Four of these clamp a cold plate onto a server processor. Each stays on the plate when undone.

Heights are from the plate's top face, on the stud's axis.
- Stud: M5 × 0.8, tip at 6 mm when tight, through a 6 mm hole in the plate.
- Holder round the nut: a room 11.6 mm across at the bottom and 10.8 mm at the top, under a lip at 7.5 mm. The lip's bore is 9.3 mm and 3 mm long. The nut must be able to rise clear of the stud and not pass the lip.
- T30 driver from above, 0.9 N m.
- Fittings nearby stand 18.5 mm high; the driver's recess should be in view above them.
- Room up to 28 mm high with the nut raised.
- Must start square on the stud by hand.
- -40 to 70 °C; repeated use.
- Volume: 40,000 a year.

At 40,000 a year, moulding pays, since it forms the flange and the T30 recess in one shot. PPSU is tough enough for the thread: 0.9 N m pulls about 900 N, which over 4 mm of engagement is 16 MPa of shear.

The flange is 10.4 mm across and 1.5 mm thick, so it catches under the 9.3 mm lip after 6 mm of rise. Five turns need only 4 mm, so the nut is off the stud before it meets the lip.

A plain 5.2 mm pilot, 2 mm deep, drops over the stud and squares the nut before the thread bites. The 9.1 mm skirt above the flange fits the lip closely when the nut is raised, and the body narrows above it, so the nut runs freely when down.

At 20.5 mm tall, its recess opens 2 mm above the fittings. The bore is cored right through. The gate sits inside it, which avoids a weld line, and the tap drill removes it.

The part in FreeCAD (millimetres):

```python
"""Captive nut."""

import FreeCAD as App
import Part
from FreeCAD import Vector
from math import atan2, cos, degrees, hypot, radians, sin, tan

NUT_D, WAIST_D, NUT_H, NUT_EDGE, BLEND_R = 8.4, 8.7, 20.5, 0.3, 10
FLANGE_D, FLANGE_T, SKIRT_D, SKIRT_H = 10.4, 1.5, 9.1, 5
THREAD_D, PITCH, THREAD_L, CORE_L, DRILL_POINT = 5, 0.8, 10, 11.5, 118  # M5 bolster stud
PILOT_D, PILOT_L, PILOT_LEAD = 5.2, 2, 0.5  # squares the nut on the stud, which stands 6 above the base
PIN_D = 3.8  # cored right through
DRIVE_A, DRIVE_B, DRIVE_TIP_R, DRIVE_DEPTH = 5.8, 4.2, 0.55, 7  # ISO 10664 T30, which the draft reaches at the floor
MOUTH_A, MOUTH_DEPTH = 7, 1.5
DRAFT = 1


def six_lobes(across, z):
    """The drive's outline at this height, enlarged to this size over its points."""
    x = DRIVE_A / 2 - DRIVE_TIP_R + DRIVE_TIP_R * cos(radians(70))
    y = DRIVE_TIP_R * sin(radians(70))
    shoulder_r, shoulder_angle = hypot(x, y), degrees(atan2(y, x))

    def polar(r, angle):
        r *= across / DRIVE_A
        return Vector(r * cos(radians(angle)), r * sin(radians(angle)), z)

    star = []
    for turn in range(0, 360, 60):
        start = polar(shoulder_r, turn - shoulder_angle)
        end = polar(shoulder_r, turn + shoulder_angle)
        following = polar(shoulder_r, turn + 60 - shoulder_angle)
        star.append(Part.Arc(start, polar(DRIVE_A / 2, turn), end).toShape())
        star.append(Part.Arc(end, polar(DRIVE_B / 2, turn + 30), following).toShape())
    return Part.Wire(star)


core_r, rim_r = (THREAD_D - PITCH) / 2, FLANGE_D / 2 - FLANGE_T * tan(radians(DRAFT))
step_z = CORE_L + (core_r - PIN_D / 2) / tan(radians(DRILL_POINT / 2))
profile = [
    (PILOT_D / 2 + PILOT_LEAD, 0),
    (FLANGE_D / 2, 0),
    (rim_r, FLANGE_T),
    (SKIRT_D / 2, FLANGE_T),
    (WAIST_D / 2, SKIRT_H),
    (NUT_D / 2, NUT_H),
    (PIN_D / 2 + (NUT_H - step_z) * tan(radians(DRAFT)), NUT_H),
    (PIN_D / 2, step_z),
    (core_r, CORE_L),
    (core_r, PILOT_L),
    (PILOT_D / 2, PILOT_L),
    (PILOT_D / 2, PILOT_LEAD),
]
points = [Vector(r, 0, z) for r, z in profile]

# Arc that blends the skirt into the body at the waist
below, waist, above = points[3:6]
down, up = (below - waist).normalize(), (above - waist).normalize()
outward = (down + up).normalize()
half_angle = down.getAngle(up) / 2
setback = BLEND_R / tan(half_angle)
blend_start, blend_end = waist + down * setback, waist + up * setback
blend_mid = waist + outward * (BLEND_R / sin(half_angle) - BLEND_R)
blend = Part.Arc(blend_start, blend_mid, blend_end).toShape()

outline = Part.makePolygon([blend_end] + points[5:] + points[:4] + [blend_start])
half = Part.Face(Part.Wire(outline.Edges + [blend]))
nut = half.revolve(Vector(0, 0, 0), Vector(0, 0, 1), 360)
top_edges = [edge for edge in nut.Edges if edge.BoundBox.ZMin > NUT_H - 0.01]
nut = nut.makeFillet(NUT_EDGE, top_edges)

floor_a = DRIVE_A - 2 * (DRIVE_DEPTH - MOUTH_DEPTH) * tan(radians(DRAFT))
sections = [
    six_lobes(across, NUT_H - depth)
    for depth, across in ((0, MOUTH_A), (MOUTH_DEPTH, DRIVE_A), (DRIVE_DEPTH, floor_a))
]
drive = Part.makeLoft(sections, True, True)
thread = Part.makeCylinder(THREAD_D / 2, THREAD_L)

result = nut.cut(drive).cut(thread)
Part.show(result)
```
